- End stop for a robot's slewing axis. It carries two rubber-like buffers, one for each direction, and passes their blow into the base.
- Datum: the middle of a flat pad on the base; y sideways, z up from the floor, x outward from the pad.
- Pad: y = ±39, up to z = 260. M10 threads at y = ±23, z = 185 and 245. Holes for 16 mm dowels at y = 0, z = 185 and 245, finished together with this part.
- Buffers: 40 mm across, each with an M10 stud 16 mm long. They sit back to back at x = 12.5, z = 284, on faces at y = ±18.
- A turning skirt passes above, at z = 308.
- Worst blow: 29 kN along y on one buffer.
- Indoors, dust and spatter.
- 400 a year.

The blow lands 24 mm above the pad's top, so the plate is a short, thick cantilever. I cut it from 25 mm S235: a body 76 mm wide and 90 mm high, with a head 36 mm wide that rises 44 mm more, to 4 mm below the skirt.

At the head's root the bending stress is 29,000 × 24 / (25 × 36² / 6) = 129 MPa, against 225 MPa yield at this thickness.

Screws alone would slip under such a blow, so two 16 mm dowels take it. The upper one gets 29 × 99 / 60 = 48 kN, or 240 MPa in shear, less what the screws' friction takes. That is much for a plain, unhardened pin, and is to be tested. Four 11 mm holes take the M10 screws that hold the plate on.

One M10 thread runs through the head from side to side. Both 16 mm studs fit into its 36 mm.

The outline is laser cut, the holes are drilled and tapped, and the plate is powder coated. The dowel holes are reamed last, together with the base's.

The model, in CadQuery:

```python
"""Stop plate. x is measured from the slewing axis here, so the pad's face lies at x = 194."""

import cadquery as cq

PRESS = 0.02
CLEAR = {3: 3.4, 4: 4.5, 5: 5.5, 6: 6.6, 8: 9, 10: 11}

DRUM_TOP = 304
STOP_R = 194
STOP_HALF = 38
STOP_Z = (170, 260)
STOP_ROWS = (185, 245)
STOP_SCREWS = [(y, z) for y in (-23, 23) for z in STOP_ROWS]
STOP_DOWELS, STOP_DOWEL = [(0, z) for z in STOP_ROWS], 16  # they take the buffers' blow in shear
STOP_T = 25
STOP_HEAD = 18
A1_BUFFER = (40, 44)
STOP_SIDE = [(STOP_HALF, STOP_Z[0]), (STOP_HALF, STOP_Z[1]), (STOP_HEAD, STOP_Z[1]), (STOP_HEAD, DRUM_TOP)]
STOP_OUTLINE = STOP_SIDE + [(-y, z) for y, z in STOP_SIDE[::-1]]

plate = (
    cq.Workplane("YZ", origin=(STOP_R, 0, 0))
    .polyline(STOP_OUTLINE)
    .close()
    .extrude(STOP_T)
)

# Corners: the neck of the head, its top, then the four of the pad
plate = (
    plate.edges(
        cq.selectors.BoxSelector(
            (STOP_R, -STOP_HEAD - 1, STOP_Z[1] - 1),
            (STOP_R + STOP_T, STOP_HEAD + 1, STOP_Z[1] + 1),
        )
    )
    .fillet(3)
    .edges("|X and >Z")
    .fillet(2)
    .edges("|X and (<Y or >Y)")
    .fillet(5)
)

# Screw and dowel holes
plate = (
    plate.faces(">X")
    .workplane(origin=(0, 0, 0))
    .pushPoints(STOP_SCREWS)
    .hole(CLEAR[10])
    .faces(">X")
    .workplane(origin=(0, 0, 0))
    .pushPoints(STOP_DOWELS)
    .hole(STOP_DOWEL - PRESS)
)

# M10 thread for the buffers, right through the head
buffer_thread = (
    cq.Workplane("XZ", origin=(0, STOP_HEAD, 0))
    .center(STOP_R + STOP_T / 2, DRUM_TOP - A1_BUFFER[0] / 2)
    .circle(10 / 2)
    .extrude(2 * STOP_HEAD)
)

result = plate.cut(buffer_thread)
```
